- Keeps water out where a solar cable enters its connector: IP67, outdoors for 25 years, -40 to +85 °C.
- Cable jackets run from 5.5 to 7.0 mm. A contact with a 6.0 mm collar is first pushed through.
- Heights are in mm above the floor of the housing's seat.
- Seat: 10.0 diameter and 4.0 deep; its floor has an 8.0 hole.
- A clamp ring comes to rest on the seat's rim at 4.0. Its bore is 9.6, so its inner edge can press on the seal in the seat. Above 5.5 it is split into twelve fingers.
- Teeth inside the finger tips start at 12.1 and must stay free of rubber. A nut bends the tips inward by up to 1.5 a side.
- Quantity: 2,000,000 a year.

Silicone stays elastic over the whole temperature range. One compression-moulded sleeve can then make both seals: to the seat and to the jacket.

The thick end is 10.5 mm across and 4.5 mm long. The seat is only 4.0 mm deep, so the clamp ring squeezes it 11% onto the floor. The 0.25 mm a side of press fit keeps it in place during assembly.

Above the step the sleeve is 9.8 mm across, a light press in the clamp ring. Its bore narrows from 8.2 mm to a 7.0 mm lip, 2 mm long, near the finger tips, where they move furthest. The last 0.6 mm flares open again toward the cable side, which leads the collar and the cable in.

The seal is 12.4 mm long. Pressed home, it ends at 11.9 mm, 0.2 mm short of the teeth. The mould parts at the step, so no flash crosses a sealing band. Squeeze on both jacket sizes is to be tested.

CAD program (CadQuery, mm):

```python
"""Cable seal."""

import cadquery as cq

BLEND = 0.3
SEAT_R = 5
SEAT_DEPTH = 4
CLAW = 9
CLAW_BORE_R = 4.8
TOOTH = 0.9
PLUG = SEAT_DEPTH + 0.5  # the seal's thick end; the claw ring presses it onto the seat's floor
SEAL = PLUG + CLAW - TOOTH - 0.2
SEAL_BORE_R, SEAL_LIP_R, SEAL_LIP = 4.1, 3.5, 2  # jackets of 5.5 to 7.0 push in; the nut sets the squeeze
PLUG_SQUEEZE, SLEEVE_SQUEEZE = 0.25, 0.1  # of the seal in its seat and in the claw ring


def turned(outline):
    """A solid of revolution through (r, z), closed to the axis at both ends."""
    return (
        cq.Workplane("XZ")
        .polyline([(0, outline[0][1]), *outline, (0, outline[-1][1])])
        .close()
        .revolve(360, (0, 0, 0), (0, 1, 0))
    )


def seal_bore():
    return turned([(SEAL_BORE_R, 0), (SEAL_BORE_R, PLUG), (SEAL_LIP_R, SEAL - 2 * BLEND - SEAL_LIP),
                   (SEAL_LIP_R, SEAL - 2 * BLEND), (SEAL_BORE_R, SEAL)])


plug, sleeve = SEAT_R + PLUG_SQUEEZE, CLAW_BORE_R + SLEEVE_SQUEEZE
seal = turned([(plug - BLEND, 0), (plug, BLEND), (plug, PLUG), (sleeve, PLUG),
               (sleeve, SEAL - 2 * BLEND), (sleeve - BLEND, SEAL)]).cut(seal_bore())

result = seal
```
